On a small gimbal motor's hollow shaft, this nut clamps the inner rings of two ball bearings and the spacer between them against a shoulder. The shaft is threaded M6 x 0.35, with a 0.25 mm chamfer at its tip, and ends 1.3 mm beyond the outer face of the last inner ring. That ring is 7 mm across; the shield outside it stands still and must not be touched. The nut turns inside a circuit board's 8.2 mm hole, and a cable crosses 0.2 mm above the shaft's end. A knock can load it with 20 N along the shaft. Each gimbal has three such motors, so 30,000 are needed a year.

Space decides this nut: 1.3 mm of height, so that it ends flush with the shaft below the cable, and an 8.2 mm hole round it. A hexagon 7 mm across flats is 8.1 mm over its corners, which would all but touch the board. I turn the corners down to 7.6 mm, which leaves 0.3 mm a side and still gives a spanner its flats.

The end toward the bearing is chamfered by 0.35 mm to a nose 6.9 mm across. It presses on the 7 mm inner ring only and stays off the shield.

The fine thread gives 3 full turns in the 1.05 mm below the shaft's chamfer, ample for 20 N. The wall outside the thread is 0.5 mm at the flats. Brass C360 cuts such a thin thread cleanly, so the nut is turned and tapped from hexagon bar. Thread locker holds it once it is tight.

The model, in CadQuery:

```python
"""Shaft nut. Clamps both inner rings and their spacer on the shaft's shoulder; none of its force goes through the balls.

z = 0 is the motor's mounting face; the nut meets the inner ring at z = 1.8 and ends with the shaft at z = 3.1."""

import math

import cadquery as cq

TUBE_END = -5.6
BEARING_W = 3
BEARING_FLANGE = (11.2, 0.6)
BEARING_GAP = 2
SHAFT_D = 6
NUT_AF, NUT_D, NUT_L, NUT_NOSE = 7, 7.6, 1.3, 0.35  # a hexagon with its corners turned off; its nose meets the inner ring only
SHAFT_SHOULDER = TUBE_END - BEARING_FLANGE[1]
SPRING_Z = SHAFT_SHOULDER + BEARING_W
NUT_Z = SPRING_Z + BEARING_GAP + BEARING_W
SHAFT_END = NUT_Z + NUT_L
BREAK = 0.15  # chamfer on the nut's corners at the shaft's end

hexagon = (
    cq.Workplane("XY")
    .workplane(offset=NUT_Z)
    .polygon(6, NUT_AF / math.cos(math.pi / 6))
    .extrude(NUT_L)
)

nut = (
    cq.Workplane("XZ")
    .polyline([(SHAFT_D / 2, NUT_Z), (NUT_D / 2 - NUT_NOSE, NUT_Z), (NUT_D / 2, NUT_Z + NUT_NOSE), (NUT_D / 2, SHAFT_END - BREAK),
               (NUT_D / 2 - BREAK, SHAFT_END), (SHAFT_D / 2, SHAFT_END)])
    .close()
    .revolve(360, (0, 0, 0), (0, 1, 0))
    .intersect(hexagon)
)

result = nut
```
